Lower body of a shaking floor toy, 500,000 a year; sizes are in mm from the middle of its joint with the shell above, x forward, z up, and the shell's 1.4 holes, 1.5 deep, lie at (-19.6, 0) and (15.4, ±4.5). Inside sit a 6 x 12 motor from x 2.75, axis z -1.1, with a 2.4 neck in front and a 2.9 radius weight from x 16.4 to 18.8; a 3.7 x 8.5 switch at x -0.2, base z -4.6, with a 1.5 knob sliding 2 crosswise below; and two 0.2 contacts, 7.6 over barbs, backs at y ±4.1, shoulders at z -2.9, each with a 0.5 lead that runs forward at y ±3.6, just below the joint. An 11.6 x 5.4 cell on edge at (-10.15, 0, -0.8) enters from below; a door at z -4.3, ending at x -3.1, hooks a 6.8 tongue 0.8 over the floor, slides back 1 to release, and takes a 1.4 screw at x -17.5, each loaded by 25 N in a fall.

Everything but the cell, the door and its screw drops in from above, so I make an open tub with 1.1 mm walls, injection moulded in ABS and parted at its top edge. Cross walls and ribs give each unit its seat:

- Motor: two cradles with 6.2 mm seats leave 0.1 mm below and beside it for epoxy, and a wall in front stops it sliding.
- Cell: an 11.9 mm well, open at top and bottom so that the mould halves meet in it. Its guides are bevelled below to lead the cell in.
- Contacts: slots that open upwards, 7.3 mm from end to end, so each barb bites 0.15 mm.
- Switch: a 2 x 4 mm window clears the knob over its travel.

For the door there is a 7.1 mm window for the tongue and a 1.1 mm pilot hole. Below the pilot, a 1.7 mm wide slot lets the loosened screw slide back with the door. Three chamfered 1.2 mm pins locate the shell. The 1.8 mm strip of floor between door and knob window is the weak spot in a fall.

The model, in FreeCAD:

```python
"""Chassis. Here z = 0 is the ground the toy stands on; the joint with the shell is at z = RIM_Z."""

import math

import FreeCAD as App
import Part
from FreeCAD import Vector

WIDTH = 15
BELLY = 4  # above the ground
WALL, RIB = 1.1, 1  # of chassis and door
DRAFT, RIB_DRAFT = 1, 0.6
PLAY = 0.1
RIM_Z = 9.7
CELL_X = -10.15
CELL_D = 11.6
CELL_H = 5.4
POCKET_D = 11.9
TUB_L, TUB_W, TUB_R, CORNER_R = 40.8, 11.1, 1.5, 0.3
TAIL_CORNER, NOSE_CORNER = (5, 2.8), (1.8, 1.8)
SEAM = 5.4
DOOR_Z = 2
TONGUE_W = 6.8
TONGUE_H = 1.1
FRONT_WALL = 1.4
TAIL_PIN_X, PIN_Y, PIN_D, PIN_H, PIN_BOSS = -19.6, 4.5, 1.2, 1.3, 1.5
FLOOR = BELLY + WALL
CELL_Z = DOOR_Z + WALL + CELL_D / 2
CELL_WALL_X = CELL_X + POCKET_D / 2 + WALL / 2
STEP_X = CELL_WALL_X + WALL / 2 + PLAY  # the belly begins here
TONGUE_X = STEP_X - PLAY - FRONT_WALL
DOOR_SLIDE = TONGUE_X - CELL_X - math.sqrt((CELL_D / 2) ** 2 - (CELL_Z - SEAM) ** 2)
SCREW_X = -17.5
SCREW_HEAD_H = 0.6
THREAD_L = 3
LIP_H = 0.9
CLEAR_D = 1.7
PILOT_D = 1.1
BOSS_W = 3.5
SEAT_Z = DOOR_Z + SCREW_HEAD_H + PLAY
PILOT_Z = SEAT_Z + LIP_H + THREAD_L + PLAY  # backed out, the tip is clear below the pilot hole
CONTACT_Y, CONTACT_Z = 4.1, SEAM + 0.2  # back face and lower edge
CONTACT_W = 7
SHOULDER = 1.2
BARB = 0.3
BITE = 0.15
SLOT_W, SLOT_H, SLOT_DEEP, GUIDE_L, GUIDE_GAP = 0.3, 2.8, 0.5, 1.7, 0.15
FUNNEL_W, FUNNEL_H, FUNNEL_L = 7.8, 1.5, 10.6  # bevels the guides' lower ends, to lead the cell in
SLOT_Z = CONTACT_Z + SHOULDER
SWITCH_X = -0.2
SWITCH_W = 3.7
KNOB = 1.5
THROW, WINDOW_GAP = 2, 0.25
STOP_Y, STOP_H = 3.6, 2.5  # the chassis' ribs fore and aft of it
MOTOR_X, MOTOR_Z, MOTOR_D, MOTOR_L = 2.75, 8.6, 6, 12
NECK_D = 2.4
CRADLES = (4.5, 9.5)
WEIGHT_X = 16.4
MOTOR_WALL_X = MOTOR_X + MOTOR_L + PLAY + WALL / 2
LEAD_D = 0.5
CLIP_Y, CLIP_H = 3.6, 0.9  # notches in the cell wall hold the leads beside the cell's way
PINS = [(TAIL_PIN_X, 0), (MOTOR_WALL_X, -PIN_Y), (MOTOR_WALL_X, PIN_Y)]


def outline(inset):
    """The chassis seen from above."""
    x, y = TUB_L / 2, TUB_W / 2
    half = [(-x, y - TAIL_CORNER[1]), (TAIL_CORNER[0] - x, y), (x - NOSE_CORNER[0], y), (x, y - NOSE_CORNER[1])]
    points = [(u, -v) for u, v in half] + half[::-1]
    plan = Part.makePolygon([Vector(u, v, 0) for u, v in points + points[:1]])
    # in and out again, which rounds the corners
    return plan.makeOffset2D(-TUB_R).makeOffset2D(TUB_R - inset)


def tub(inset, bottom):
    """The drafted body that chassis and door share."""
    shrink = (RIM_Z - bottom) * math.tan(math.radians(DRAFT))
    lower = outline(inset + shrink).translated(Vector(0, 0, bottom))
    upper = outline(inset).translated(Vector(0, 0, RIM_Z))
    body = Part.makeLoft([lower, upper], True, True)
    return body.makeFillet(CORNER_R, [e for e in body.Edges if e.CenterOfMass.z < bottom + PLAY])


def rib(xs, ys, tip, root):
    """A drafted rib that spans xs and ys at its tip."""
    x, y = sum(xs) / 2, sum(ys) / 2
    length, width = abs(xs[1] - xs[0]), abs(ys[1] - ys[0])
    grow = 2 * (tip - root) * math.tan(math.radians(RIB_DRAFT))
    sections = []
    for z, extra in ((root, grow), (tip, 0)):
        u, v = (length + extra) / 2, (width + extra) / 2
        corners = [(-u, -v), (u, -v), (u, v), (-u, v), (-u, -v)]
        sections.append(Part.makePolygon([Vector(x + a, y + b, z) for a, b in corners]))
    return Part.makeLoft(sections, True, True)


def cross_rib(x, thick, tip, root):
    return rib((x - thick / 2, x + thick / 2), (-WIDTH / 2, WIDTH / 2), tip, root)


def slot(start, end, side, depth):
    """A slot with round ends about start and end; side is the radius across it."""
    along = (end - start).normalize() * side.Length
    wire = Part.Wire([
        Part.Arc(start + side, start - along, start - side).toShape(),
        Part.LineSegment(start - side, end - side).toShape(),
        Part.Arc(end - side, end + along, end + side).toShape(),
        Part.LineSegment(end + side, start + side).toShape(),
    ])
    return Part.Face(wire).extrude(depth)


def door_opening():
    """What the chassis leaves free for the door, its tongue, the tip of its screw and the cell's way in."""
    room = Part.makeBox(TUB_L, WIDTH, SEAM, Vector(STEP_X - TUB_L, -WIDTH / 2, 0))
    tongue_w = TONGUE_W + 3 * PLAY
    tongue = Part.makeBox(
        2 * WALL, tongue_w, FLOOR + TONGUE_H + 3 * PLAY, Vector(STEP_X - 2 * WALL, -tongue_w / 2, 0)
    )
    screw = slot(
        Vector(SCREW_X - DOOR_SLIDE, 0, 0),
        Vector(SCREW_X + 2 * DOOR_SLIDE, 0, 0),
        Vector(0, CLEAR_D / 2, 0),
        Vector(0, 0, PILOT_Z),
    )
    profile = [
        (-FUNNEL_W / 2, SEAM),
        (FUNNEL_W / 2, SEAM),
        (CELL_H / 2, SEAM + FUNNEL_H),
        (-CELL_H / 2, SEAM + FUNNEL_H),
        (-FUNNEL_W / 2, SEAM),
    ]
    funnel = Part.Face(
        Part.makePolygon([Vector(CELL_X - FUNNEL_L / 2, y, z) for y, z in profile])
    ).extrude(Vector(FUNNEL_L, 0, 0))
    return room.multiFuse([tongue, screw, funnel])


slot_end = CONTACT_W / 2 + BARB - BITE
switch_back, switch_front = (SWITCH_X + way * (SWITCH_W / 2 + PLAY) for way in (-1, 1))

ribs = [cross_rib(CELL_WALL_X, WALL, RIM_Z, SEAM), cross_rib(MOTOR_WALL_X, WALL, RIM_Z, FLOOR)]
for x in CRADLES:
    ribs.append(cross_rib(x, RIB, RIM_Z, FLOOR))
ribs.append(rib((switch_front, MOTOR_X - PLAY), (-TUB_W, TUB_W), FLOOR + STOP_H, FLOOR))
ribs.append(rib((-TUB_L / 2, CELL_X - POCKET_D / 2), (-BOSS_W / 2, BOSS_W / 2), RIM_Z, SEAM))  # screw boss
for side in (-1, 1):  # stops behind the switch, and guides for the cell and its contacts
    ribs.append(rib((CELL_WALL_X, switch_back), (side * STOP_Y, side * TUB_W), FLOOR + STOP_H, FLOOR))
    for end in (-1, 1):
        x = CELL_X + end * (slot_end - SLOT_DEEP)
        ribs.append(
            rib((x, x + end * GUIDE_L), (side * (CELL_H / 2 + GUIDE_GAP), side * TUB_W), SLOT_Z + SLOT_H, SEAM)
        )
for x, y in PINS:
    ribs.append(
        rib((x - PIN_BOSS / 2, x + PIN_BOSS / 2), (y - PIN_BOSS / 2, y + PIN_BOSS / 2), RIM_Z, FLOOR)
    )
fittings = ribs[0].multiFuse(ribs[1:]).common(tub(WALL / 2, BELLY))
seats = ((MOTOR_D + 2 * PLAY, CRADLES[0] - RIB, CRADLES[-1] + RIB), (NECK_D + 4 * PLAY, CRADLES[-1], WEIGHT_X))
for d, start, end in seats:
    fittings = fittings.cut(
        slot(
            Vector(start, 0, MOTOR_Z),
            Vector(start, 0, MOTOR_Z + 2 * d),
            Vector(0, d / 2, 0),
            Vector(end - start, 0, 0),
        )
    )

chassis = tub(0, BELLY).cut(tub(WALL, FLOOR)).fuse(fittings).cut(door_opening())

# slots for the contacts
for side in (-1, 1):
    y = side * (CONTACT_Y - SLOT_W / 2)
    chassis = chassis.cut(
        Part.makeBox(2 * slot_end, SLOT_W, SLOT_H, Vector(CELL_X - slot_end, y - SLOT_W / 2, SLOT_Z))
    )
# window for the knob
window_l, window_w = KNOB + 2 * WINDOW_GAP, KNOB + THROW + 2 * WINDOW_GAP
window = Part.makeBox(window_l, window_w, WALL, Vector(SWITCH_X - window_l / 2, -window_w / 2, BELLY))
window = window.makeFillet(
    CORNER_R, [e for e in window.Edges if abs(e.tangentAt(e.FirstParameter).z) > 0.5]
)
chassis = chassis.cut(window)
for y in (-CLIP_Y, CLIP_Y):
    chassis = chassis.cut(
        Part.makeBox(2 * WALL, LEAD_D, 2 * CLIP_H, Vector(CELL_WALL_X - WALL, y - LEAD_D / 2, RIM_Z - CLIP_H))
    )
pilot = Part.makeCylinder(PILOT_D / 2, RIM_Z + PIN_H, Vector(SCREW_X, 0, 0))
chassis = chassis.cut(pilot)

for x, y in PINS:
    pin = Part.makeCylinder(PIN_D / 2, PIN_H, Vector(x, y, RIM_Z))
    pin = pin.makeChamfer(2 * PLAY, [e for e in pin.Edges if e.CenterOfMass.z > RIM_Z + PIN_H - PLAY])
    chassis = chassis.fuse(pin)

result = chassis.removeSplitter()
Part.show(result)
```
